Cover the lower coil end of a 200 V fan motor, guide three supply wires through the earthed deck below and set the stator's angle there. In mm: heights from the stator core's end face toward the deck; (x, y) from the axis, seen from the deck side.
- Coil end: radius 17 to 29.7, up to height 14, its edges rounded 2. Slot wedges reach radius 30.3, up to height 3.5.
- Core insulation: seat at height 1.2, out to radius 32; central collar, 32.6 across at height 15.2.
- Deck: heights 16 to 18.5, with a window at (0, 23.5), 12.2 across at its narrowest. Wiring space beyond, to height 28.
- Wires: each within 2.8, side by side; past the deck they turn off at −35° to x.
- The stator slides on axially and cannot turn over its last 6.
- A rotor ring of 67 bore turns outside.
- Varnished and baked on the wound stator. 130 °C in a fault; flame-retardant.
- Yearly need: 20,000.

Only 2 mm separates the coil end from the deck, and the wires must cross an earthed metal edge. One moulding in PBT-GF30 V0 does both jobs: a trough with a 1.2 floor, which stays 0.8 off the deck, and a spout through the window.

The trough's rim, radius 30.6 to 31.8, passes outside the wedges, rests on the insulation's seat and clears the rotor ring by 1.7. A 33.1 hole centres it on the collar with 0.25 of radial play. The winding's varnish bonds it.

The spout's bore is 9, as three wires side by side take 3 × 2.8 = 8.4. Outside it is 11.4, about 0.45 clear of the window all round, which holds the stator within roughly 1°. It reaches 6 past the deck, so its tip is already 2.5 into the window when turning becomes impossible.

The wires leave through a 6.5 wide opening in the spout's side, facing −35°. This runs out to the spout's end, so the mould needs no slide.

CAD program (CadQuery, mm):

```python
"""Lead coil cap. Its spout lines the window in the deck. It is 2.5 into that window, and has turned the stator right, by the time the stator can no longer turn."""

from math import radians, tan
import cadquery as cq

DRAFT_CORE = 2
STACK_Z = 30
PLASTIC, PLASTIC_DRAFT = 1.2, 0.6
SPOOL_R = 15.3
SPOOL_T = 1
COIL_H = 14
COIL_CORNER = 2
TROUGH_R = 30.6
SKIRT_PLAY = 0.25
SKIRT_R = SPOOL_R + SPOOL_T + SKIRT_PLAY
SPLICE_R = 23.5
SPOUT_D = 9
SPOUT_PROUD = 6
SPOUT_GAP = 6.5
SPOUT_TURN = 35
DECK_Z = 11.5


def lean(height, draft):
    return height * tan(radians(draft))


def cap_section():
    """A trough over a coil end, which centres on the insulation's collar and rests on its seat."""
    top, slope = COIL_H, lean(PLASTIC, PLASTIC_DRAFT)
    wall = TROUGH_R - lean(top - PLASTIC, DRAFT_CORE)
    return cq.Workplane("XZ").polyline([
        (TROUGH_R + PLASTIC, PLASTIC), (TROUGH_R, PLASTIC), (wall, top),
        (SKIRT_R, top), (SKIRT_R + slope, top + PLASTIC), (wall + PLASTIC, top + PLASTIC),
    ]).close()


deck = STACK_Z - COIL_H - DECK_Z
spout = cq.Workplane("XY", origin=(0, SPLICE_R, COIL_H))

cap = (
    cap_section()
    .revolve(360, (0, 0, 0), (0, 1, 0))
    .edges(cq.selectors.RadiusNthSelector(2)).fillet(COIL_CORNER / 2)  # inside corner of the trough
    .edges(cq.selectors.RadiusNthSelector(-2)).fillet(COIL_CORNER)  # outside corner
)
cap = cap.union(spout.circle(SPOUT_D / 2 + PLASTIC).extrude(deck + SPOUT_PROUD, taper=PLASTIC_DRAFT))
cap = cap.cut(spout.circle(SPOUT_D / 2).extrude(deck + SPOUT_PROUD, taper=-PLASTIC_DRAFT))

# the wires leave at its side
gap = (
    cq.Workplane("XY", origin=(0, SPLICE_R, COIL_H + deck + PLASTIC / 2))
    .transformed(rotate=(0, 0, -SPOUT_TURN))
    .center(SPOUT_D / 2, 0)
    .rect(SPOUT_D, SPOUT_GAP)
    .extrude(SPOUT_PROUD, taper=-DRAFT_CORE)
)

result = cap.cut(gap)
```
